- Joins a swinging arm to the tube on which it pivots, in a cooking machine. One each, 300 a year.
- Datum: the tube's axis, at the arm's centre line; x along the tube, y to the rear.
- Tube: 55 mm across, 4 mm wall, stainless. Its top is cut away to a flat seat, 7 above the axis, from x −51 to 50.5. The joint is permanent.
- Arm: a 12 mm aluminium plate whose underside lies 15 above the axis. Four M6 × 20 screws come down through it at x ±32, y ±36.5.
- Two leads, 7 and 4 mm thick, pass up from the tube; the arm's plate has a slot of 52 × 22 for them, along x.
- The head weighs 16 kg, 223 in front of the axis. A jammed tool adds 150 N, 332 below it.
- Steam and wash water outside.

Between a seat at 7 and an arm at 15 there is room for a plate of exactly 8 mm. I cut it by laser from 304, to weld to the stainless tube, and tap it for the screws, so no nuts are needed below.

It is 101.5 long and fills the tube's cut-out from end to end. Across the tube it runs from y −48 to 45, because the screws lie outside the tube and need metal round them.

Both loads together make 157 × 0.223 + 150 × 0.332 = 85 N m. Over the 73 mm between the screw rows, that is 1.16 kN on a pair. The rows stand 10 mm outside the tube's seat, so the plate bends under 11.6 N m. Its 101.5 × 8² / 6 = 1,083 mm³ see 11 MPa.

A slot of 52 × 22 matches the arm's, so the leads meet no step. Corners are R2, and tumbling breaks the edges.

CAD program (FreeCAD, mm):

```python
"""Saddle. z = 0 is its underside, on the tube's seat, 7 above the tube's axis; x and y are the brief's."""

import FreeCAD as App
import Part
from FreeCAD import Vector


def corners(dx, dy):
    return [(sx * dx, sy * dy) for sx in (-1, 1) for sy in (-1, 1)]


WOK_X = -106
TILT_Y = -18
ARM_Y = 205
HEAD_X = WOK_X
REACH = ARM_Y - TILT_Y
TOWER_X = 124
COLLAR_Z = -23
ARM_W = 100
SADDLE_T = 8
SADDLE_Y, SADDLE_HOLES, ARM_WAY = (REACH - 48, REACH + 45), corners(32, 36.5), (52, 22)
ARM_TUBE_X = (HEAD_X - ARM_W / 2 - 1, TOWER_X + COLLAR_Z)
NOTCH_L = ARM_W + 1.5


def slot(length, width, height):
    r = width / 2
    c = length / 2 - r
    wire = Part.Wire([
        Part.LineSegment(Vector(-c, -r, 0), Vector(c, -r, 0)).toShape(),
        Part.Arc(Vector(c, -r, 0), Vector(c + r, 0, 0), Vector(c, r, 0)).toShape(),
        Part.LineSegment(Vector(c, r, 0), Vector(-c, r, 0)).toShape(),
        Part.Arc(Vector(-c, r, 0), Vector(-c - r, 0, 0), Vector(-c, -r, 0)).toShape(),
    ])
    return Part.Face(wire).extrude(Vector(0, 0, height))


def holes(d, height, places):
    return [Part.makeCylinder(d / 2, height, Vector(x, y, 0)) for x, y in places]


saddle = Part.makeBox(NOTCH_L, SADDLE_Y[1] - SADDLE_Y[0], SADDLE_T,
                      Vector(ARM_TUBE_X[0] - HEAD_X, SADDLE_Y[0] - REACH, 0))
saddle = saddle.makeFillet(2, [e for e in saddle.Edges if e.BoundBox.ZLength > SADDLE_T / 2])
saddle = saddle.cut(slot(*ARM_WAY, SADDLE_T))
saddle = saddle.cut(holes(6, SADDLE_T, SADDLE_HOLES))

result = saddle
Part.show(result)
```
